This part closes a 12 V wiper motor, carries its magnets and holds the far end of the armature. Datum: the gear housing's flange face.

- Housing: register 55.8 mm across and 7 mm long; two M4 screws, opposite each other on a 37 mm radius; an O-ring 55.5 x 2 round the register's foot.
- Two magnets, outer radius 27.95 mm, 120 degrees wide, from 11 to 51 mm, each centred 42 degrees anticlockwise from a screw, seen from the closed end. Each pole's flux is 0.54 mWb. It returns through this part, half each way, over about 57 mm of length.
- Armature: its winding ends at 54 mm, on a 21 mm radius.
- End bearing: a self-aligning bush, ball 14 mm, 10 mm long, centred at 63.4 mm, held by a toothed spring ring for a 22 mm bore.
- Thrust: 600 N outward on a disc 9 x 1 mm, whose face lies at 72 mm.
- Splashed with salt water; 200,000 a year.

The flux sets the wall. Half a pole's flux through 3 mm gives 0.27 mWb / (3 x 57 mm) = 1.6 T, which mild steel carries. A wall of 2 would need 2.4 T and would choke the motor. So the can is drawn from 3 mm DC01, 62 outside and 56 inside, to fit magnets and register.

The closed end steps down twice, to 28 and 18 across. The first step holds the spring ring. The mouth of the second is rounded, so the ball bush seats on it and lines itself up. The last step's floor backs the thrust disc.

At the open end the inside corner has a radius of 4.5, and this space houses the O-ring. The flange is only 2.5 proud, with two corners for the M4 screws.

Deep drawing in stages suits the volume and wants round corners throughout. Those tighter than the sheet is thick, down to 0.5 inside at the first step's floor, are too sharp to draw and are struck to size after drawing. The flange is trimmed and the holes are pierced last. A 3 mm hole in the wall, no smaller than the sheet, shows the magnet's glue, which also seals it. Paint keeps off rust.

CAD program (CadQuery, mm):

```python
"""Motor can."""

import math
import cadquery as cq

FLANGE_R = 33
EAR_R = 37
EAR_ANGLE = 48
CAN_R, CAN_T, CAN_L, CAN_STEPS = 31, 3, 59, [(14, 67), (9, 76)]  # the wall carries the magnets' flux; steps of the end: radius, height
CAN_HOLE = (33, 47, 3)  # height, angle and diameter; the punch is as wide as the wall is thick
BALL_SEAT_R = 1


def polar(r, angle):
    return r * math.cos(math.radians(angle)), r * math.sin(math.radians(angle))


EARS = [polar(EAR_R, EAR_ANGLE + turn) for turn in (0, 180)]


def outline(points):
    """A polygon; a third number rounds that corner."""
    corners = [p[:2] for p in points]
    shape = cq.Sketch().polygon(corners + corners[:1])
    for x, y, r in (p for p in points if len(p) == 3):
        shape = shape.reset().vertices(cq.selectors.NearestToPointSelector((x, y, 0))).fillet(r)
    return shape.reset()


def turned(points):
    """An outline of (radius, z), revolved about z."""
    return cq.Workplane("XZ").placeSketch(outline(points)).revolve(360, (0, 0, 0), (0, 1, 0))


def flange_prism(radius, height):
    """The can's flange, with a corner for each screw."""
    ear = (
        cq.Workplane("XY")
        .placeSketch(outline([(0, 0), (radius, 0), (EARS[0][0] + 6, EARS[0][1] + 5.5, 5.5), (0, radius)]))
        .extrude(height)
    )
    return (
        cq.Workplane("XY")
        .circle(radius)
        .extrude(height)
        .union(ear)
        .union(ear.rotate((0, 0, 0), (0, 0, 1), 180))
    )


def can_skin(inset):
    """Profile of the can's outside, or with inset its inside, from the wall's foot to the axis."""
    (r1, z1), (r2, z2) = CAN_STEPS
    i = inset
    return [(CAN_R - i, CAN_T - i, 1.5 + i), (CAN_R - i, CAN_L - i, 6 - i), (r1 - i, CAN_L - i, 1.5 + i), (r1 - i, z1 - i, 3.5 - i),
            (r2 - i, z1 - i, BALL_SEAT_R + i), (r2 - i, z2 - i, 4.5 - i), (0, z2 - i)]


def can_body(inset, reach=50):
    return turned([(0, -1), (reach, -1), (reach, CAN_T - inset), *can_skin(inset)])


screw_holes = cq.Workplane("XY").pushPoints(EARS).circle(4.5 / 2).extrude(1.5 * CAN_T, both=True)

# the magnet's glue shows and seals here
glue_hole = (
    cq.Workplane("YZ", origin=(CAN_R, 0, CAN_HOLE[0]))
    .circle(CAN_HOLE[2] / 2)
    .extrude(1.5 * CAN_T, both=True)
    .rotate((0, 0, 0), (0, 0, 1), CAN_HOLE[1])
)

result = (
    can_body(0)
    .cut(can_body(CAN_T))
    .intersect(flange_prism(FLANGE_R + 0.5, 100))
    .cut(screw_holes)
    .cut(glue_hole)
)
```
